A small motor has to be fixed to the end of a gear case, but its screws can't be reached once the two are together. Design the piece that joins them.

Take the motor's axis as origin and its front face as z = 0, in mm. The motor has a boss of 10, 2 high, which must still enter the case by at least 0.5 to centre it. Its two M2.5 threads are at (-4, 6.93) and (4, -6.93), 3.5 deep; the screws are 4 long. The case has pockets for their heads, 5.2 wide and 1.7 deep, and M2 threads at (-12, -11) and (20, 0), which are reached from the motor's side. Surrounding walls leave x -14.6 to 22.6 and y -14.2 to 14.5.

A worm pushes the motor away from the case with 25 N, 36 N at peak. Dry rooms, 50,000 pieces a year.

The plate is screwed to the motor first and then to the case from outside, so the case needs no opening for a key. Everything on it is flat, so it is pierced and blanked from galvanised sheet, which needs no further coating.

Thickness is a compromise. At 1.2 mm, 0.8 mm of the motor's boss still enters the case, and the 4 mm screws get 2.8 mm of thread without touching bottom. The peak thrust of 36 N bends the plate between its two case screws, about 36 mm apart by way of the axis. That gives about 320 N mm, or 95 MPa beside the central hole, which the steel stands.

The central hole is 10.2 mm, so the case centres the motor and the plate doesn't. The screw holes have 0.2 mm of clearance for the same reason. The outline keeps 2.3 mm from each case screw's centre to the edge, and the corners have the same radius.

The model, in FreeCAD:

```python
"""Motor plate. About the motor's axis. It is screwed to the motor first and then to the case from outside, so the case needs no opening for a key."""

import math
import FreeCAD as App
import Part
from FreeCAD import Vector

SIDES = (-1, 1)
PLAY = 0.2
CASE_HIGH = 24.2
LID_CLEAR = 2.2
PLATE_T, PLATE_SCREWS, PLATE_EDGE = 1.2, [(-16, 2), (16, 13)], 2.3  # its case screws in the gear case's own x and z, like MOTOR_X and MOTOR_Z; PLATE_HOLES has them about the motor's axis
MOTOR_X, MOTOR_Z = -4, 13
MOTOR_BOSS = 10
MOTOR_PITCH = 16
MOTOR_CLOCK = 120
MOTOR_CLEAR = 2.7


def polar(r, angle):
    return r * math.cos(math.radians(angle)), r * math.sin(math.radians(angle))


MOTOR_HOLES = [polar(s * MOTOR_PITCH / 2, MOTOR_CLOCK) for s in SIDES]
PLATE_HOLES = [(x - MOTOR_X, z - MOTOR_Z) for x, z in PLATE_SCREWS]
PLATE_X, PLATE_Y = (PLATE_HOLES[0][0] - PLATE_EDGE, PLATE_HOLES[1][0] + PLATE_EDGE), (PLATE_HOLES[0][1] - PLATE_EDGE, CASE_HIGH - MOTOR_Z)

plate = Part.makeBox(PLATE_X[1] - PLATE_X[0], PLATE_Y[1] - PLATE_Y[0], PLATE_T, Vector(PLATE_X[0], PLATE_Y[0], 0))
plate = plate.makeFillet(PLATE_EDGE, [e for e in plate.Edges if e.BoundBox.ZLength > PLATE_T / 2])
for places, d in (([(0, 0)], MOTOR_BOSS + PLAY), (MOTOR_HOLES, MOTOR_CLEAR), (PLATE_HOLES, LID_CLEAR)):
    for x, y in places:
        plate = plate.cut(Part.makeCylinder(d / 2, PLATE_T + 2, Vector(x, y, -1)))

result = plate
Part.show(result)
```
